- Recess in a hospital robot's side that holds an emergency stop button, so that door frames and beds don't press it in passing.
- Side cover: 1.52 mm painted steel with a window 56 mm wide and 50 mm high, centred on the button.
- The cover's flat steel top has its underside 27.8 mm above the button's axis.
- Switch: 22 mm barrel for a standard 22.3 mm panel hole, 34 mm deep behind the panel.
- Button head: 30 mm across, 24.5 mm out from the panel when released, with 4 mm of travel.
- The head should stand less than 10 mm out of the side, yet still be proud when pressed, so that a palm works it.
- Wiped with disinfectant; 120 needed yearly.

The depth follows from the button. With the panel 16 mm behind the skin, the head stands 24.5 − 16 = 8.5 mm proud, and 4.5 mm when pressed. A palm always reaches it, while most of the button lies sheltered.

The pocket is 1.52 mm DC01, like the cover, so it welds in and is painted with it. That alone leaves dark blue behind the red head, where ISO 13850 calls for yellow, so a self-adhesive yellow polyester disc, 45 mm across with a 22.3 mm hole, goes on the back before the switch. One laser-cut blank is bent into a back, two sides and a floor. It needs no ceiling, because the sides run up to the cover's own top.

Inside it is 56 mm wide, flush with the window, which leaves 13 mm for fingers on each side of the head. The floor lies 25 mm below the axis, level with the window's lower edge, so there is no ledge to trap dirt. Reliefs part the bends where the floor meets the sides. Run to the full depth, they would leave both lower corners open, 3.1 mm each way, and disinfectant would run through into the cover. So they stop where the bends end, 1.6 mm in front of the back. From there on floor and sides meet edge to edge, and the seams and the reliefs are welded shut and ground.

The model, in build123d:

```python
"""Stop pocket. The origin is where the button's axis meets the panel's front; y is up, and z points out of the robot's side."""

import math
from build123d import *

T_COVER = 1.52
T_PLATE = 4.76
R_COVER = 1.6
RELIEF = 1.5  # notch where two bends meet
TOP_Z = 184
TOP_TOP = TOP_Z + T_PLATE
STOP_Z = 161
STOP_WINDOW = (56, 50)
STOP_DEPTH = 16
STOP_HOLE = 22.3


def outline(*corners):
    """A flat face through corners (x, y) or (x, y, radius)."""
    if sum(a[0] * b[1] - a[1] * b[0] for a, b in zip(corners, corners[1:] + corners[:1])) < 0:
        corners = corners[::-1]
    points, turns, edges = [Vector(*c[:2]) for c in corners], [], []
    for k, here in enumerate(points):
        back, on = (points[k - 1] - here).normalized(), (points[(k + 1) % len(points)] - here).normalized()
        radius, half = (*corners[k], 0)[2], math.radians(back.get_angle(on)) / 2
        reach = radius / math.tan(half)
        turns.append((here + back * reach, here + (back + on).normalized() * radius * (1 / math.sin(half) - 1) if radius else None, here + on * reach))
    for before, (start, middle, end) in zip(turns[-1:] + turns, turns):
        if (start - before[2]).length > 1e-6:
            edges.append(Edge.make_line(before[2], start))
        if middle is not None:
            edges.append(Edge.make_three_point_arc(start, middle, end))
    return Face(Wire(edges))


def bent(points, t, r):
    """The section of a sheet of thickness t that lies to the left of a line through the points; r is the inside radius of its bends."""
    ways = [(Vector(*b) - Vector(*a)).normalized() for a, b in zip(points, points[1:])]
    near, far = [], []
    for point, a, b in zip(points, ways[:1] + ways, ways + ways[-1:]):
        shift, turn = Vector(-a.Y - b.Y, a.X + b.X) * t / (1 + a.dot(b)), a.cross(b).Z
        radii = (0, 0) if abs(turn) < 1e-9 else (r + t, r) if turn > 0 else (r, r + t)
        near.append((*point, radii[0]))
        far.append((point[0] + shift.X, point[1] + shift.Y, radii[1]))
    return outline(*near, *far[::-1])


def holes(points, d, depth=None, on=Location()):
    with Locations(*[on * Pos(*p) for p in points]):
        Hole(d / 2, depth)


hole = STOP_HOLE

x, y, front = STOP_WINDOW[0] / 2, STOP_WINDOW[1] / 2, STOP_DEPTH - T_COVER
top, edge = TOP_TOP - STOP_Z, R_COVER + RELIEF
with BuildPart() as recess:
    extrude(Plane.XZ.offset(-top) * bent([(x, front), (x, 0), (-x, 0), (-x, front)], T_COVER, R_COVER), top + y - edge)
    extrude(Plane.YZ * bent([(0, 0), (-y, 0), (-y, front)], T_COVER, R_COVER), x - edge, both=True)
    # Forward of the bends, floor and sides meet in seams, drawn as welded; the reliefs behind them are drawn open, and are welded shut too
    extrude(Pos(0, 0, R_COVER) * bent([(x, edge - y), (x, -y), (-x, -y), (-x, edge - y)], T_COVER, 0), front - R_COVER)
    holes([(0, 0)], hole)  # the yellow disc goes round it, under the switch

result = recess.part
```
